Drives the screw of a linear slide from a motor beside it, by toothed belt at 1:1. Datum: the end face of the lock nut on the screw, x toward the free shaft end.

- Shaft: 8 mm, ending at x = 21.5. The 10 mm thread ends at 0.5. A 2 x 2 x 10 key lies from 10.5 to 20.5 and stands 0.8 mm out.
- A fixed ring with a 21.5 mm bore has its face at x = 0.5.
- Belt: 5 mm pitch round tooth, 9 mm wide, centred on x = 15.5. The motor pulley has 22 teeth and guides the belt on the side toward the slide.
- The belt is hung on from the shaft's end, before the motor is fitted.
- Free room: 46 mm across, up to a cover at x = 26.
- Torque 1.9 N m peak, both ways, without backlash; 3,750 rpm.
- No hobbing.
- 5,000 a year.

Reversing torque without backlash asks for a clamped hub, and the key backs it up. The blank is turned from 6061-T6.

- One M3 screw closes the slit hub, 28 mm across and 9 mm long. A 1 mm cross slit frees one jaw from the toothed part, so it can bend.
- If the key took everything, 1.9 N m at 4 mm radius is 475 N on 8 x 0.8 mm, or 74 MPa, which the aluminium bears.
- A 15 mm nose, 1.5 mm long, stops on the lock nut. It passes inside the fixed ring's bore and keeps the hub 1 mm off its face. A deep chamfer in its mouth clears the thread's end.
- The 22 grooves have round bottoms of 1.5 mm radius, so an end mill can cut them. The toothed face is 10 mm wide.
- The one rim, 38 mm across, is at the outer end, because the motor pulley guides the other edge. The belt is hung over it while still slack.

The part in build123d (millimetres):

```python
"""Screw pulley. z runs along the brief's x; z = 0 is the hub's end, at x = 1.5."""

import math
from build123d import *

CLEAR = {3: 3.4, 4: 4.5, 6: 6.6}  # ISO 273 clearance holes
LEAD_IN = 0.3
SHAFT_D = 8
SINK_D = 6  # for the head of an M3 cap screw
BELT_PITCH = 5
BELT_LAND = 0.57
TEETH = 22
PITCH_R = TEETH * BELT_PITCH / (2 * math.pi)
TIP_R, GROOVE_DEPTH, GROOVE_R, GROOVE_FLARE = PITCH_R - BELT_LAND, 2.16, 1.5, 20  # HTD 5M
HUB_D, HUB_L, CROSS_SLIT, SLIT_W, PINCH_Z, PINCH_SEAT = 28, 9, 1, 2, 4, 4.5
RIM_D, RIM_T, FACE_W = 38, 2.5, 10
NOSE_D, NOSE_L, NOSE_SINK = 15, 1.5, 1.3  # the screw pulley stops on the lock nut, clear of the fixed ring and the thread's end
PULLEY_L = HUB_L + RIM_T + FACE_W
PINCH_R = 10.2
KEY_W = 2
KEY_OUT = 1


def outline(corners):
    """A face from corners (u, v) or (u, v, radius), given counter-clockwise."""
    with BuildSketch() as face:
        Polygon(*[c[:2] for c in corners], align=None)
        for u, v, *radius in corners:
            if radius:
                fillet(face.vertices().sort_by_distance((u, v, 0))[0], radius[0])
    return face.sketch


def turned(half):
    """A solid of revolution about z from corners (radius, z)."""
    with BuildPart() as solid:
        with BuildSketch(Plane.XZ):
            add(outline(half))
        revolve(axis=Axis.Z)
    return solid.part


def bored(d, depth, lead=LEAD_IN):
    """The room of a hole with a chamfered mouth, down from z = 0."""
    return turned([(0, -depth), (d / 2, -depth), (d / 2, -lead), (d / 2 + lead, 0), (0, 0)])


GROOVE_CENTRE = TIP_R - GROOVE_DEPTH + GROOVE_R


def pulley(bore, rim_z, teeth_z, nose=0):
    """A toothed pulley with one rim and a slit clamp hub; the hub's end lies on z = 0, and a nose may stand out from it."""
    flare = math.radians(GROOVE_FLARE)
    apex, out = GROOVE_CENTRE - GROOVE_R / math.sin(flare), TIP_R + 1
    spread = (out - apex) * math.tan(flare)
    groove = outline([(apex, 0, GROOVE_R), (out, -spread), (out, spread)])
    low = (Align.CENTER, Align.CENTER, Align.MIN)
    with BuildPart() as wheel:
        Cylinder(HUB_D / 2, HUB_L, align=low)
        with Locations((0, 0, -nose)):
            Cylinder(NOSE_D / 2, nose + HUB_L, align=low)
        with Locations((0, 0, rim_z)):
            Cylinder(RIM_D / 2, RIM_T, align=low)
        with BuildSketch(Plane.XY.offset(teeth_z)):  # round-bottomed grooves for the end mill
            Circle(TIP_R)
            with PolarLocations(0, TEETH):
                add(groove, mode=Mode.SUBTRACT)
        extrude(amount=FACE_W)
        with Locations(Location((0, 0, -nose), (180, 0, 0))):
            add(bored(bore, nose + PULLEY_L, NOSE_SINK if nose else LEAD_IN), mode=Mode.SUBTRACT)
        with Locations((0, 0, -nose)):
            Box(HUB_D, SLIT_W, nose + HUB_L, align=(Align.MIN, Align.CENTER, Align.MIN), mode=Mode.SUBTRACT)
        with Locations((0, -SLIT_W / 2, HUB_L - CROSS_SLIT)):  # frees one jaw of the hub
            Box(2 * HUB_D, HUB_D, CROSS_SLIT, align=(Align.CENTER, Align.MIN, Align.MIN), mode=Mode.SUBTRACT)
        with Locations(Location((PINCH_R, HUB_D / 2, PINCH_Z), (-90, 0, 0))):
            CounterBoreHole(CLEAR[3] / 2, SINK_D / 2, HUB_D / 2 - PINCH_SEAT, HUB_D / 2)
            Hole(1.5, HUB_D)
    return wheel.part


with BuildPart() as wheel:
    add(pulley(SHAFT_D, HUB_L + FACE_W, HUB_L, NOSE_L))
    with Locations((0, 0, -NOSE_L)):  # keyway, in line with the slit
        Box(SHAFT_D / 2 + KEY_OUT, KEY_W, NOSE_L + PULLEY_L, align=(Align.MIN, Align.CENTER, Align.MIN), mode=Mode.SUBTRACT)

result = wheel.part
```
